The lid closes the air valve's pocket on top of a diaphragm pump and comes off whenever the valve is serviced. Datum: the housing's flat top; x across, y back.

- Pocket below, at up to 8 bar: half-width 21.5 mm from y = −19.5 to 6.5, then 27.3 to y = 46, narrowing to 17 at y = 58.5.
- Seal: 1.5 mm foam sheet, to be squeezed to 1 mm; it needs about 3 mm of width all round the pocket.
- Tapped M5 holes, 10.5 mm deep, at x = ±27 and y = −18, 0 and 57.5, for flange screws 12 mm long with 11.4 mm flanges. Clamp about 4 kN each.
- Housing top: x ±33.5, back edge at y = 63.5; a step at y = −26.5 bounds it in front, and walls up to 9.5 mm high bound it at both sides, back to y = 35.
- The moving valve frame stands 0.4 mm above the housing's top.
- 5,000 a year.

Air lifts the lid with at most 65 × 88 × 0.8 = 4.6 kN, or 0.76 kN a screw, well under the 4 kN clamp. It is pressure die cast in A380 and only tumbled afterwards; the tapered holes come from the die. The 1.5 mm steps round the screws' heads have 3° of draft, like the lid's outside; straight walls would drag on the die as the lid leaves it.

Foam cannot carry the clamp. A lip 1.2 mm wide round the edge and a pad at every screw therefore stand 1 mm proud and land on the housing. They set the foam's squeeze, and the valve frame keeps 0.6 mm of clearance.

The front screws are only 5.5 mm from the pocket. The foam needs 3 mm of that, so those holes break through their pads' inner edges. The back pads surround their holes.

The lid is 5 mm thick, but 3.5 mm under the heads. With the 1 mm pad, that leaves 7.5 mm of a 12 mm screw in the thread, one and a half diameters.

CAD program (CadQuery, mm):

```python
"""Valve cover. z = 0 is the gasket's seat in the lid, 1 mm above the housing's top."""

import math
import cadquery as cq

FOAM_FITTED = 1
LID_X = 32.5
LID_FRONT = -24.5
LID_BACK = 63.5
LID_SEAT = 3.5
LID_T = 5
LID_RELIEF = 6.7
LID_LIP = 1.2
LID_SCREWS = [(side * 27, y) for y in (-18, 0, 57.5) for side in (-1, 1)]
FRONT_PAD_X = 24.7
FRONT_PAD_Y = 3
BACK_PAD_X = 23
BACK_PAD_Y = 53.5


def outline(corners):
    """A sketch through corners (u, v, radius)."""
    points = [(u, v) for u, v, radius in corners]
    face = cq.Sketch().polygon(points + points[:1])
    for u, v, radius in corners:
        face = face.reset().vertices(cq.selectors.NearestToPointSelector((u, v, 0))).fillet(radius)
    return face.reset()


def both_sides(corners):
    return corners + [(-u, *rest) for u, *rest in corners[::-1]]


def lid_outline():
    return outline(both_sides([(LID_X, LID_FRONT, 5), (LID_X, LID_BACK, 5)]))


def gasket_seat():
    """What the valve cover's lip and pads fence in; they bear on the housing, and the pads take the screws' load."""
    side, front, back = LID_X - LID_LIP, LID_FRONT + LID_LIP, LID_BACK - LID_LIP
    corners = [
        (FRONT_PAD_X, front, 1),
        (FRONT_PAD_X, FRONT_PAD_Y, 0.5),
        (side, FRONT_PAD_Y + 1.8, 1),
        (side, BACK_PAD_Y, 1),
        (BACK_PAD_X, BACK_PAD_Y, 4),
        (BACK_PAD_X, back, 1),
    ]
    return outline(both_sides(corners))


def lid_holes():
    depth = LID_SEAT + FOAM_FITTED
    hole = cq.Solid.makeCone(
        5.8 / 2,
        5.8 / 2 - depth * math.tan(math.radians(3)),
        depth,
        cq.Vector(0, 0, LID_SEAT),
        cq.Vector(0, 0, -1),
    )
    return cq.Workplane("XY").pushPoints(LID_SCREWS).eachpoint(lambda loc: hole.moved(loc))


foot = cq.Workplane("XY", origin=(0, 0, -FOAM_FITTED))
cover = foot.placeSketch(lid_outline()).extrude(FOAM_FITTED + LID_T, taper=3)
cover = cover.cut(foot.placeSketch(gasket_seat()).extrude(FOAM_FITTED, taper=10))

# the screws' heads sit low, and the steps round them widen upward, so that the die draws
reliefs = (
    cq.Workplane("XY", origin=(0, 0, LID_SEAT))
    .pushPoints([
        (x + math.copysign(20 - LID_RELIEF, x), y + math.copysign(20 - LID_RELIEF, y - 1))
        for x, y in LID_SCREWS[2:]
    ])
    .placeSketch(outline(both_sides([(20, -20, 5), (20, 20, 5)])))
    .extrude(LID_T, taper=-3)
)
cover = cover.cut(reliefs)

for hole in lid_holes().vals():
    cover = cover.cut(cq.Workplane(obj=hole))

result = cover
```
